Sixteen coloured LEDs in a row shine out of a hollow post on a flying toy. This part covers them and spreads their light, so that the row reads as one column.
- LED strip: 4 mm wide and 37.2 mm long, with its face 0.05 mm behind the post's axis. The LEDs stand at 2.2 mm pitch, centred on its length, at most 0.8 mm high; nothing may press on them. The last 1 mm at each end is bare. Ledges in the post, 0.13 to 0.35 mm behind the strip's back, hold its long edges.
- Post: bore radius 2.5 mm, outside radius 3.4 mm, both 0.25 mm less at the slot's lower end. Its slot is 35.6 mm long, and 2.7 mm wide at the bore (2.4 mm at its lower end), widening outward.
- The part goes in from inside the post, must not come out through the slot, and stays within the post's outside.
- It meets knocks in crashes.
- 800,000 a year.

The LEDs must blend yet stay bright, and the part gets knocked, so I mould it in opal polycarbonate. A flange 3 mm wide can't pass the 2.7 mm slot, so the post traps the window without glue. In front of it a bar of 2.3 x 35.4 mm stands in the slot.

A foot 1 mm long at each end stands on the strip's bare ends and holds the flange 0.85 mm over the strip's face, clear of the LEDs. The front is a wave with one crest over each LED, 0.5 mm high. The crests end 2.9 mm from the post's axis, 0.25 to 0.5 mm inside its tapering surface, so a flat wall meets the post beyond the slot's ends first. The mould parts on the flange's front face, and all other faces draw straight from there.

On its feet alone, the window wouldn't keep knocks off the LEDs. They have only 0.05 mm of air under the flange, and the feet stand 35.2 mm apart. A table's edge or a fingertip can reach the crests, and 0.2 N at mid-length would bend the window by 0.2 x 35.2³ / (48 x 2300 MPa x 1.4 mm⁴) = 0.06 mm. So the flange has a rail 0.4 mm wide under each long edge, as deep as the feet, which passes a knock to the strip and the ledges behind it. I ask the strip's designer to keep its face bare for the rails, from 1.1 to 1.5 mm on either side of its middle line.

CAD program (CadQuery, mm):

```python
"""LED window. Its length lies along y, and z points out through the slot, with z = 0 on the post's axis: a lens over each LED, a foot on each end of the strip, and a rail along each side of the LEDs."""

import cadquery as cq

LEDS = 16
LED_PITCH = 2.2
STRIP_L = 37.2
STRIP_T = 0.8
STRIP_BACK = -0.85
WINDOW_W, WINDOW_L, WINDOW_BACK, WINDOW_STEP, WINDOW_FACE, WINDOW_FLANGE = 2.3, LEDS * LED_PITCH + 0.2, 0.8, 1.55, 2.35, 3.0
LENS_H = 0.5
RAIL_W = 0.4

strip_face = STRIP_BACK + STRIP_T

window = (
    cq.Workplane("XY", origin=(0, 0, WINDOW_BACK))
    .rect(WINDOW_FLANGE, STRIP_L)
    .extrude(WINDOW_STEP - WINDOW_BACK)
)
window = window.union(
    cq.Workplane("XY", origin=(0, 0, WINDOW_STEP))
    .rect(WINDOW_W, WINDOW_L)
    .extrude(WINDOW_FACE - WINDOW_STEP)
)

# rails pass a knock to the strip, beside its LEDs
window = window.union(
    cq.Workplane("XY", origin=(0, 0, strip_face))
    .rect(WINDOW_FLANGE, STRIP_L)
    .rect(WINDOW_FLANGE - 2 * RAIL_W, STRIP_L - 2)
    .extrude(WINDOW_BACK - strip_face)
)

wave = [((k - LEDS) * LED_PITCH / 2, WINDOW_FACE + 0.05 + k % 2 * LENS_H) for k in range(2 * LEDS + 1)]
lenses = (
    cq.Workplane("YZ")
    .spline(wave, tangents=[(1, 0)] * len(wave))
    .lineTo(wave[-1][0], WINDOW_STEP)
    .lineTo(wave[0][0], WINDOW_STEP)
    .close()
    .extrude(WINDOW_W / 2, both=True)
)

result = window.union(lenses)
```
